One intermediate gear is to serve in all the reduction gearboxes for the wheels and side brushes of a robot vacuum. Each product holds ten, so 1,000,000 are needed a year.

Measured from the end face on the driven side (z = 0):
- It spins on a fixed steel pin of 2 mm, between bosses 8.3 mm apart.
- It is driven at z 0 to 3.6 by a 12-tooth pinion: module 0.6, 20°, profile shift +0.35, centres 13.8 apart.
- It drives a 34-tooth gear with shift −0.35, which lies at z 4.0 to 7.6, centres 13.8 apart. The last one in each brush drive drives a 46-tooth gear at 17.4 instead.
- A neighbour's gear passes 0.4 mm from its face.
- Worst tooth force at its output is 27 N at the motor's current limit, and 12 N in normal running. Up to about 2,050 rpm.
- Closed case, greased once.

The centre distance and the mating teeth settle the counts: 34 teeth in, 12 out, 2.83:1 a stage. Both sets are moulded as one piece, so no joint has to carry the torque. Once greased, acetal runs well on acetal and on a steel pin.

The small teeth decide the strength. With 27 N on 3.6 mm of face and a form factor of 0.3, the root sees 27 / (3.6 × 0.6 × 0.3) = 42 MPa at the limit and 19 MPa in running. The shift of +0.35 thickens these 12 teeth; the large gear gives up the same amount, so the centres stay standard.

This sum leaves out how the stress gathers in the corner at the root. In acetal a sharp corner can double the stress, to over 80 MPa at the limit, where the material yields at about 65. So every root of both sets is rounded to 0.2 mm. The stress then rises by about 1.4 times, to 42 × 1.4 = 59 MPa at the limit, a tenth under the yield. The gaps between the small teeth are 0.64 wide at the bottom, so there is room for both corners, and the mating tips, which stay 0.18 off the bottom, clear them.

The whole gear is 8.0 long, which leaves 0.3 of end play. Its bore is 2.15, with chamfers of 0.3 that help it onto the pin. A ring 1.6 deep is taken out between hub and rim. It leaves a 2 mm web that cools evenly, and it hides the gate's mark from the gear that passes 0.4 away.

CAD program (CadQuery, mm):

```python
"""Cluster gear."""

import math
import cadquery as cq

PIN_RUN = 2.15
MODULE = 0.6
PINION = 12
GEAR = 34
SHIFT, BACKLASH = 0.35, 0.14
TOOTH_ROOT = 0.2  # radius at the foot of every tooth, where a sharp corner could double the stress
FACE, LAYER, GEAR_RECESS = 3.6, 4, 1.6


def polar(radius, angle):
    return radius * math.cos(math.radians(angle)), radius * math.sin(math.radians(angle))


def turned(profile):
    """Revolves a section (radius, height) about z."""
    return cq.Workplane("XZ").polyline(profile).close().revolve(360, (0, 0), (0, 1))


def spur_gear(teeth, shift, height, phase=0):
    """Involute spur teeth of 20 degrees; phase is in teeth from +x."""
    pitch, pressure = MODULE * teeth / 2, math.radians(20)
    base, root, tip = pitch * math.cos(pressure), pitch - MODULE * (1.25 - shift), pitch + MODULE * (0.95 + shift)
    thick = MODULE * (math.pi / 2 + 2 * shift * math.tan(pressure)) - BACKLASH / 2

    def flank(r, tooth, side):
        roll = math.acos(min(base / r, 1))
        half = thick / (2 * pitch) + math.tan(pressure) - pressure - math.tan(roll) + roll
        return polar(r, (tooth + phase) * 360 / teeth + side * math.degrees(half))

    middle = 0.55 * base + 0.45 * tip
    outline = cq.Workplane("XY").moveTo(*flank(root, 0, -1))
    for k in range(teeth):
        outline = (
            outline.lineTo(*flank(base, k, -1))
            .threePointArc(flank(middle, k, -1), flank(tip, k, -1))
            .lineTo(*flank(tip, k, 1))
            .threePointArc(flank(middle, k, 1), flank(base, k, 1))
            .lineTo(*flank(root, k, 1))
            .lineTo(*flank(root, k + 1, -1))
        )
    return (
        outline.close()
        .extrude(height)
        .edges("|Z")
        .filter(lambda e: math.hypot(e.Center().x, e.Center().y) < root + 0.01)
        .fillet(TOOTH_ROOT)
    )


def toothed_wheel(teeth):
    """A gear on z = 0, thinned between rim and hub."""
    rim = MODULE * teeth / 2 - 2.6
    recess = turned([(4.6, 0), (rim, 0), (rim - 0.2, GEAR_RECESS), (4.8, GEAR_RECESS)])
    return spur_gear(teeth, -SHIFT, FACE, 0.5).cut(recess)


def pin_bore(d, height, size):
    """A bore up from z = 0, with a chamfer at each mouth."""
    r = d / 2
    return turned([(0, 0), (r + size, 0), (r, size), (r, height - size), (r + size, height), (0, height)])


pinion = spur_gear(PINION, SHIFT, 2 * LAYER - FACE).translate((0, 0, FACE))

result = toothed_wheel(GEAR).union(pinion).cut(pin_bore(PIN_RUN, 2 * LAYER, 0.3))
```
